- Job: the tube round the propeller of an underwater thruster. It also holds the whole thruster on its vehicle.
- Datum: thruster axis z, with z = 0 at the inlet guard's rim and the outlet toward −z.
- Propeller: 75.5 mm across, tips from z −46.5 to −39.5, running free.
- Inlet guard: its rim is 96.5 mm across, and its spigot, 82.8 mm across, ends at z −28. Three bosses round the spigot, 5.8 mm wide, end at z −26, with pilots for 2.9 mm tapping screws at radius 44.8, at 90°, 210° and 330°.
- Motor cable: 6 mm, leaves at 180° and z −18.5 through a 6.2 mm notch in the guard that is open toward −z. Close the notch and grip the cable.
- Vehicle: a flat face 50 mm from the axis at 0°, with two M3 screws 19 mm apart at z −40.
- Thrust: 45 N either way.
- Sea water to 300 m.
- 400 a year.

Four hundred a year pay for a simple mould, and polycarbonate takes knocks. The wall is 2.4 mm with 1° of draft, and leaves about 1.5 mm round the propeller's tips. It meets the flange in a 1.2 mm fillet. Three flat seats, 5.7 mm across, are cut into that fillet for the screws' heads.

Thrust acts 50 mm from the mounting face, so 45 N tips the duct with 2.25 N m. Two lugs therefore run on 14 to 15 mm to each side of the M3 screws. With that lever the pair sees about 2250/14 = 160 N. Each lug has a 4 mm hole for a melted-in threaded insert, and is cored from both ends to avoid thick plastic. One slide forms the lugs' faces and holes.

A tongue 5.8 mm wide rises into the guard's notch and nips the cable by 0.2 mm.

CAD program (FreeCAD, mm):

```python
"""Duct."""

import math
import FreeCAD as App
import Part
from FreeCAD import Vector

THRUSTER_D, BORE_R, DUCT_WALL = 96.5, 39.2, 2.4
GUARD_L, SPIGOT_L, DUCT_FLANGE, DUCT_END = 26, 2, 4, -58
MOULD_DRAFT = 1
BOSS_R, BOSS_ANGLES = 44.8, (90, 210, 330)  # screws between duct and guard
PAD_X, PAD_Z, PAD_PITCH, PAD_DEPTH = 50, -40, 19, 9.5
PAD_W, PAD_HEEL = 8, 15  # each lug runs on past its screw, so that thrust either way has a lever
DUCT_ROOT_R, DUCT_SEAT_D = DUCT_WALL / 2, 5.7  # fillet under the duct's flange, and the flat seats that it leaves for the screws' heads
MOTOR_LEAD_D, LEAD_Z, LEAD_NIP = 6, -18.5, 0.2  # three cores of 1.5 mm2, nipped between guard and duct
sin = lambda a: math.sin(math.radians(a))
cos = lambda a: math.cos(math.radians(a))
tan = lambda a: math.tan(math.radians(a))


def polar(r, angle):
    return r * cos(angle), r * sin(angle)


def both_ways(points):
    """A symmetric outline from its right half."""
    return points + [(-p[0], *p[1:]) for p in points[::-1] if p[0]]


def outline(points):
    """A closed wire through corners (x, y); a third number rounds a corner."""
    corners = [Vector(p[0], p[1], 0) for p in points]
    bends = []
    for i, p in enumerate(points):
        c = corners[i]
        if len(p) == 3 and p[2]:
            u = (corners[i - 1] - c).normalize()
            v = (corners[(i + 1) % len(corners)] - c).normalize()
            half = u.getAngle(v) / 2
            run = p[2] / math.tan(half)
            middle = c + (u + v).normalize() * (p[2] / math.sin(half) - p[2])
            bends.append((c + u * run, middle, c + v * run))
        else:
            bends.append((c,))
    edges = []
    for i, bend in enumerate(bends):
        edges.append(Part.LineSegment(bends[i - 1][-1], bend[0]).toShape())
        if len(bend) == 3:
            edges.append(Part.Arc(*bend).toShape())
    return Part.Wire(edges)


def turned(points):
    """A half section, as r and z, revolved about z."""
    section = Part.Face(outline(points)).rotated(Vector(0, 0, 0), Vector(1, 0, 0), 90)
    return section.revolve(Vector(0, 0, 0), Vector(0, 0, 1), 360)


def drafted(base, width, depth, height, draft, r=0):
    """A block on the centre of its base, up or down; it narrows away from the base, or widens if draft is negative."""
    sections = []
    for rise, grow in ((0, 0), (height, -abs(height) * tan(draft))):
        x, y, corner = width / 2 + grow, depth / 2 + grow, r + grow if r else 0
        wire = outline(both_ways([(x, -y, corner), (x, y, corner)]))
        sections.append(wire.translated(base + Vector(0, 0, rise)))
    return Part.makeLoft(sections, True, True)


PAD_HOLES = [(PAD_X, s * PAD_PITCH / 2, PAD_Z) for s in (1, -1)]
lean = lambda height: height * tan(MOULD_DRAFT)

rim, flange, seat = THRUSTER_D / 2, -GUARD_L - DUCT_FLANGE, -GUARD_L - SPIGOT_L - 0.1
taper, exit_r = lean(flange - DUCT_END), BORE_R - 0.2
duct = turned([(0, -GUARD_L), (rim, -GUARD_L), (rim - lean(DUCT_FLANGE), flange), (exit_r + DUCT_WALL + taper, flange, DUCT_ROOT_R), (exit_r + DUCT_WALL, DUCT_END, 1), (0, DUCT_END)])
seat_r, seat_h = DUCT_SEAT_D / 2, 2 * DUCT_ROOT_R
duct = duct.cut([Part.makeCone(seat_r, seat_r + lean(seat_h), seat_h, Vector(*polar(BOSS_R, a), flange), Vector(0, 0, -1)) for a in BOSS_ANGLES])

# two lugs for the inserts, cored from both ends
lugs, cores = [], []
for _, y, z in PAD_HOLES:
    section = outline(both_ways([(PAD_W / 2 - lean(PAD_HEEL), -PAD_HEEL, 1), (PAD_W / 2 + lean(-GUARD_L - z), -GUARD_L - z)]))
    lug = Part.Face(section).extrude(Vector(0, 0, BORE_R - 4 - PAD_X))
    lug.Placement = App.Placement(Vector(PAD_X, y, z), App.Rotation(Vector(1, 1, 1), 120))  # x, y, z to y, z, x
    lugs.append(lug)
    for way, length in ((1, -GUARD_L - z), (-1, PAD_HEEL)):
        cores.append(drafted(Vector(PAD_X - 4.6, y, z + way * 4.2), 5, 3.4, way * length, -MOULD_DRAFT, 1))
duct = duct.fuse(lugs).removeSplitter().cut(cores)

spigot = BORE_R + DUCT_WALL
duct = duct.cut(turned([(0, -GUARD_L), (spigot + 0.15, -GUARD_L), (spigot, seat), (exit_r + taper, seat), (exit_r, DUCT_END), (0, DUCT_END)]))

# a tongue shuts the guard's notch under the cable
tongue = drafted(Vector(-BORE_R - DUCT_WALL / 2 - 0.1, 0, seat), 1.8, MOTOR_LEAD_D - 0.2, LEAD_Z - MOTOR_LEAD_D / 2 + 0.1 + LEAD_NIP - seat, MOULD_DRAFT)
duct = duct.fuse(tongue)

holes = [Part.makeCylinder(3.1 / 2, DUCT_FLANGE, Vector(*polar(BOSS_R, a), -GUARD_L), Vector(0, 0, -1)) for a in BOSS_ANGLES]
holes += [Part.makeCylinder(4 / 2, PAD_DEPTH, Vector(*p), Vector(-1, 0, 0)) for p in PAD_HOLES]

result = duct.cut(holes).removeSplitter()
Part.show(result)
```
